- Seals the connector panel on the back of a robot's base against dust and splashing water (IP54).
- Panel: flat painted steel, 294 x 225 mm, corners R6, 4 mm thick.
- Behind it, a flat cast iron face, not machined, round an opening of 256 x 187 mm, corners R10, on the same centre.
- Ten M5 screws hold the panel. From the centre they stand at ±139 and ±49 mm across, each 104.5 mm above and below, and at ±139 mm at mid-height.
- Each screw clamps on a steel spacer, 8 mm across, which sets the gap between panel and iron at 4 mm.
- The panel comes off for cable work and goes back with the same seal.
- No oil bath, only factory air. 300 a year.

The spacers fix the gap, so the seal only has to fill it with a steady squeeze. Closed-cell foam 6 mm thick closes to 4, a third of its height. That takes up the rough casting, paint and small waves in the sheet without bowing a 4 mm panel between its screws, and closed cells don't soak up water.

It is one frame with no joints, 19 mm wide all round, flush with the panel outside and with the opening inside. The ten holes are 8 mm, so the foam sits snugly round the spacers and holds them while the panel is offered up. Toward the opening 7 mm of foam is left unbroken past each hole, and that is the seal line; 4 mm is left outside.

A steel-rule die cuts outline, opening and holes in one stroke and costs little to make.

The part in CadQuery (millimetres):

```python
"""Panel gasket, before it is squeezed. y = 0 is the floor under the robot's base, so the panel's centre is at (0, 135.5); z = 0 lies on the iron."""

import cadquery as cq

PANEL_HALF, PANEL_BOTTOM, PANEL_TOP, PANEL_RIM = 147, 23, 248, 19
GASKET = 6
SPACER = (5.2, 8)
PANEL_CORNER, OPENING_CORNER = 6, 10
PANEL_SCREWS = [(y, z) for y in (8 - PANEL_HALF, -PANEL_HALF / 3, PANEL_HALF / 3, PANEL_HALF - 8) for z in (PANEL_BOTTOM + 8, PANEL_TOP - 8)] + \
               [(y, (PANEL_BOTTOM + PANEL_TOP) / 2) for y in (-PANEL_HALF + 8, PANEL_HALF - 8)]
PANEL_MIDDLE, PANEL_SIZE = (PANEL_BOTTOM + PANEL_TOP) / 2, (2 * PANEL_HALF, PANEL_TOP - PANEL_BOTTOM)


def rounded_plate(width, height, corner):
    return (
        cq.Workplane("XY")
        .center(0, PANEL_MIDDLE)
        .rect(width, height)
        .extrude(GASKET)
        .edges("|Z")
        .fillet(corner)
    )


opening = rounded_plate(PANEL_SIZE[0] - 2 * PANEL_RIM, PANEL_SIZE[1] - 2 * PANEL_RIM, OPENING_CORNER)
screw_holes = cq.Workplane("XY").pushPoints(PANEL_SCREWS).circle(SPACER[1] / 2).extrude(GASKET)

gasket = rounded_plate(*PANEL_SIZE, PANEL_CORNER).cut(opening).cut(screw_holes)

result = gasket
```
